This piece closes one end of a cargo drone's fuselage box and passes the arm loads into it. We need 120 a year, for both ends. Measure x from the middle, z up from the floor's underside, y outward from the joint plane.

- Space: 177.6 mm between the side panels, 273.8 mm under the lid.
- Side panels: M4 screws at y -6.25, z 30, 115, 197, 238.
- Nose fairing: M4 at y +6.25, same heights; tail: z 30, 72, 115, 156, 197. The nose fairing laps over the outer half, and its top corners are rounded by about 12 mm inside.
- Arm carrier, 62 mm high, on the outer face: M6 at x ±81, 13 mm above and below z 74 (front) or z 238 (rear). Worst load 1,330 N upward, 470 mm out.
- Parachute lugs, front only: the same M6 pattern at z 238, 4.7 kN together.
- Shelves: M4 at x ±81, z 121 and 172.

Arm leads pass through within 65 mm of the middle, thin signal and antenna leads within 72 mm. Salt air.

Every load arrives at the sides, while the middle must stay open for leads. That makes a ring: a 146 mm wide window leaves 15.8 mm uprights and 8 mm top and bottom rims.

The thickness is 25 mm. It gives each row of edge screws its own half, and holds M6 threads 19 mm deep without breaking through. The carrier tips on its edge with about 610 N m, so its far pair of screws pulls roughly 5.9 kN each. Long threads in 7075 suit that.

The edge threads are 10.5 mm deep, and their drilled holes end inside the upright.

Front and rear need different holes, but all of them fit in one piece. One pattern with both carrier positions therefore serves both ends, and at the front the upper position takes the parachute lugs. It is milled from plate in two set-ups, the edges are tapped in a jig, and it is clear anodised against salt.

The model, in CadQuery:

```python
"""Bulkhead. One pattern serves both ends: it has threads for the arm carrier's low and high positions."""

import cadquery as cq

PITCHES = {3: 0.5, 4: 0.7, 5: 0.8, 6: 1.0, 8: 1.25, 12: 1.75}  # ISO coarse threads
BOX_W = 180
BOX_H = 275
SHEET = 1.2
INNER_X = BOX_W / 2 - SHEET
TOP_Z = BOX_H - SHEET
BULK_T, BULK_R, BULK_WINDOW, BULK_RIM = 25, 14, 146, 8
BULK_BOLT_X, BULK_M6_DEPTH = 81, 19
SIDE_SCREW_Z, EDGE_THREAD = (30, 115, 197, 238), 10.5
COWL_SCREW_Z = (SIDE_SCREW_Z, (30, 72, 115, 156, 197))  # nose fairing and tail
SHELF_BOLT_Z = 16
SHELF_Z = (105, 156)  # the front shelf lies on the arm carrier, which takes the recoil of the parachute's launcher
ARM_Z = (74, 238)
YOKE_BOLT_Z = 13
BASE = (True, True, False)
SIDES = (1, -1)


def tap(face, points, d, depth):
    """Blind threads, drilled three pitches deeper."""
    return (
        face.pushPoints(points)
        .circle(d / 2)
        .extrude(depth)
        .pushPoints(points)
        .circle((d - PITCHES[d]) / 2)
        .extrude(depth + 3 * PITCHES[d])
    )


YOKE_BOLTS = [(s * BULK_BOLT_X, z) for s in SIDES for z in (-YOKE_BOLT_Z, YOKE_BOLT_Z)]
BULK_M6 = [(x, z0 + z) for z0 in ARM_Z for x, z in YOKE_BOLTS]
BULK_M4 = [(s * BULK_BOLT_X, z + SHELF_BOLT_Z) for s in SIDES for z in SHELF_Z]
BULK_EDGE = [*[(-BULK_T / 4, z) for z in SIDE_SCREW_Z], *[(BULK_T / 4, z) for z in sorted({*COWL_SCREW_Z[0], *COWL_SCREW_Z[1]})]]

window = (
    cq.Workplane("XY", origin=(0, 0, BULK_RIM))
    .box(BULK_WINDOW, BULK_T, TOP_Z - 2 * BULK_RIM, centered=BASE)
    .edges("|Y")
    .fillet(10)
)
face = cq.Workplane("XZ", origin=(0, BULK_T / 2, 0))
edge_threads = tap(cq.Workplane("YZ", origin=(-INNER_X, 0, 0)), BULK_EDGE, 4, EDGE_THREAD)

result = (
    cq.Workplane("XY")
    .box(2 * INNER_X, BULK_T, TOP_Z, centered=BASE)
    .edges("|Y")
    .fillet(BULK_R)
    .cut(window)
    .cut(tap(face, BULK_M6, 6, BULK_M6_DEPTH))
    .cut(tap(face, BULK_M4, 4, EDGE_THREAD))
    .cut(edge_threads)
    .cut(edge_threads.mirror("YZ"))
)
```
